- Holds a cylindrical underwater camera down in a groove in a plastic deck.
- Datum: the camera's axis. Camera: aluminium, 56 mm outside. The groove supports it from below.
- The deck's top face lies 12 mm below the axis. It has two M6 threaded holes, 39 mm to each side, 25 mm deep.
- Room under the float that covers it: 116 mm across, 28 mm along the camera, 44 mm above the axis.
- Load: a head-on bump at full thrust pushes the camera back along its axis with 330 N, and it must not slip.
- The camera's surface must not be scratched. Sea water to 300 m.
- Volume: 20 a year.

The strap has to press on the camera, not on the deck. Its feet therefore end 11 mm below the axis, 1 mm clear of the deck, and all the screws' force goes into the camera.

With 500 N in each screw, camera and groove are pressed together with 1,000 N. At a friction of 0.2, above and below, that holds 2 × 1,000 × 0.2 = 400 N, more than the 330 N bump.

Acetal doesn't mark the aluminium. I mill the strap from plate as one profile, 16 mm wide, with a 56 mm hollow that fits the camera. It is 10 mm thick over the top. The sides are 10 mm thick too where they are thinnest, just above the feet. The screws pull 12 mm outside their middle and so bend them: 500 × 12 = 6,000 N mm on 16 × 10² / 6 = 267 mm³ is about 22 MPa, and acetal yields at about 65 MPa. For this the feet rise to 20 mm above the axis, and the strap's top corners have a radius of only 12 mm to make room. With feet up to 8 mm, the sides would narrow to 4.7 mm and bear 85 MPa. The camera's sides prop the feet somewhat, but only as far as the hollow fits, so I don't count on that. Two feet, 31 mm high, take M6 × 50 screws, which reach 18 mm into the deck. The whole is 98 mm across and rises 38 mm above the axis, so it stays clear of the float.

The 500 N still needs a test, held for some weeks, as strap and deck both creep.

The part in build123d (millimetres):

```python
"""Camera strap. Presses the nose camera into its bed; z = 0 is its middle, y = 0 the camera's axis."""

from build123d import *

UP = (0, 0, 1)
RIGHT = (1, 0, 0)
AFT = (0, 1, 0)
UNDER = (Align.CENTER, Align.CENTER, Align.MAX)
CLEAR = {3: 3.4, 4: 4.5, 5: 5.5, 6: 6.6, 8: 9}
DECK_UNDER = 615
DECK = 25
DECK_TOP = DECK_UNDER + DECK
LAMP = (56, 108, 63, 22, 14, 37)
NOSE_CAMERA_AT = (-381, 652)
STRAP_SCREWS = 78
STRAP_WIDTH = 16


def at(x, y, z, way=UP, across=None):
    """A place whose z axis points along way."""
    return Plane((x, y, z), x_dir=across or (AFT if abs(way[0]) > 0.9 else RIGHT), z_dir=way).location


def outline(*corners):
    """A sketch through corners (x, y) or (x, y, radius)."""
    with BuildSketch() as sketch:
        Polygon(*[c[:2] for c in corners], align=None)
        for x, y, radius in (c for c in corners if len(c) > 2 and c[2]):
            fillet(sketch.vertices().sort_by_distance((x, y, 0))[0], radius)
    return sketch.sketch


def oblong(x0, x1, y0, y1, radius=0):
    return outline((x0, y0, radius), (x1, y0, radius), (x1, y1, radius), (x0, y1, radius))


def bore(places, diameter, depth, lead_in=0):
    with Locations(*places):
        Cylinder(diameter / 2, depth, align=UNDER, mode=Mode.SUBTRACT)
        if lead_in:
            Cone(diameter / 2, diameter / 2 + lead_in, lead_in, align=UNDER, mode=Mode.SUBTRACT)


foot, r = DECK_TOP + 1 - NOSE_CAMERA_AT[1], LAMP[0] / 2
with BuildPart() as strap:
    # the feet rise to 20, where the sides above them are 10 thick
    extrude(outline((-49, foot), (49, foot), (49, 20, 2), (31, 20, 3), (31, 38, 12), (-31, 38, 12), (-31, 20, 3), (-49, 20, 2)), STRAP_WIDTH / 2, both=True)
    Cylinder(r, STRAP_WIDTH, mode=Mode.SUBTRACT)
    extrude(oblong(-r, r, foot, 0), STRAP_WIDTH / 2, both=True, mode=Mode.SUBTRACT)
    bore([at(side * STRAP_SCREWS / 2, 20, 0, AFT) for side in (-1, 1)], CLEAR[6], 20 - foot)

result = strap.part
```
